An overload clutch guards a robot's elbow servo. The forearm's steel cheek is squeezed between two linings, and this pin holds the stack together and is the cheek's pivot. z counts from the servo's face.

- Horn on the servo: pocket 12 × 10, corners 2.5, floor at z = 4.2; its flange face is at z = 6.
- Stack on that face: lining 1.0, glue 0.1, cheek 3.0 with a 12 bore, glue 0.1, lining 1.0, steel disc 1.5 that must turn with the horn.
- Disc spring on top: 25 × 12.2 × 0.7, 1.6 high when free. It gives the wanted 580 N at a height of 1.0 and must never be pressed flat.
- An M3 × 12 cap screw goes through into the servo's output, whose thread starts at z = 4.
- The cheek pushes sideways with up to 330 N.
- The setting must need no adjustment and not back off. 80 a year.

The stack ends at z = 6 + 6.7 = 12.7, and the spring wants 1.0 more. So the underside of the pin's head lies at 13.7, which is 9.5 above the pocket's floor. The screw draws the pin hard onto that floor, and its length alone sets the spring. There is no nut to adjust or to work loose.

The shank is 11.92, to turn in the cheek's 12 bore. Even when the push is square to the flats, where the arcs bear over only 5.3 mm of width, 330 N on 3 mm of cheek are 21 MPa. Two flats, 9.92 apart, run down the whole shank: below they key into the horn's pocket, above they carry the disc round. The head is 16 wide and 1.5 thick, enough to cover the inner rim of the spring.

A counterbore, 6 wide and 4 deep, sinks the screw's head by 1 mm and leaves about 4.8 mm of thread in the servo. The pin is turned from C45, the flats are milled, and it is blackened, a coat so thin that the fits stay.

The part in CadQuery (millimetres):

```python
"""Clutch pin."""

import cadquery as cq

CLEAR = {2.5: 2.9, 3: 3.4, 4: 4.5, 5: 5.5, 6: 6.6, 8: 9.0}
LEAD_IN = 0.4
SPRINGS = {"Disc spring": ("B", 40, 20.4, 1.5, 2.65, 2.28), "Pan disc spring": ("C", 40, 20.4, 1, 2.3, 1.35),  # DIN 2093: series, outside, bore, thickness, height free and fitted
           "Elbow disc spring": ("C", 25, 12.2, 0.7, 1.6, 1)}  # they press with 1370 N in a shoulder, 1010 N in the pan and 580 N in an elbow
SPLINE_Z = (0.5, 4)
HORN_FLOOR = SPLINE_Z[1] + 0.2
CLEVIS_T = 3
ELBOW_LINING, ELBOW_FLANGE, ELBOW_DISC_T = (26, 12.4, 1), (4.6, 6), 1.5
CLUTCH_BORE = 12
CLUTCH_FLATS = 10
CLUTCH_PLAY = 0.08
CLUTCH_HEAD, CLUTCH_SCREW = (16, 1.5), (6, 4)  # the pin's head, and the counterbore in it
BOND_LINE = 0.1  # the epoxy under each lining
CLUTCH_CHEEK = ELBOW_FLANGE[1] + ELBOW_LINING[2] + BOND_LINE
CLUTCH_DISC = CLUTCH_CHEEK + CLEVIS_T + BOND_LINE + ELBOW_LINING[2]
CLUTCH_TOP = CLUTCH_DISC + ELBOW_DISC_T + SPRINGS["Elbow disc spring"][5]


# The central screw draws it hard onto the horn, so its length alone sets the spring and nothing can back off. The clevis turns on it
d, (head, high) = CLUTCH_BORE - CLUTCH_PLAY, CLUTCH_HEAD
top = CLUTCH_TOP + high
flats = cq.Workplane("XY").box(2 * CLUTCH_BORE, CLUTCH_FLATS - CLUTCH_PLAY, 2 * top)
pin = (
    cq.Workplane("XY", origin=(0, 0, HORN_FLOOR))
    .circle(d / 2)
    .extrude(CLUTCH_TOP - HORN_FLOOR)
    .faces("<Z")
    .chamfer(LEAD_IN)
    .intersect(flats)
    .union(cq.Workplane("XY", origin=(0, 0, CLUTCH_TOP)).circle(head / 2).extrude(high))
    .faces(">Z")
    .workplane(origin=(0, 0, top))
    .cboreHole(CLEAR[3], *CLUTCH_SCREW)
)

result = pin
```
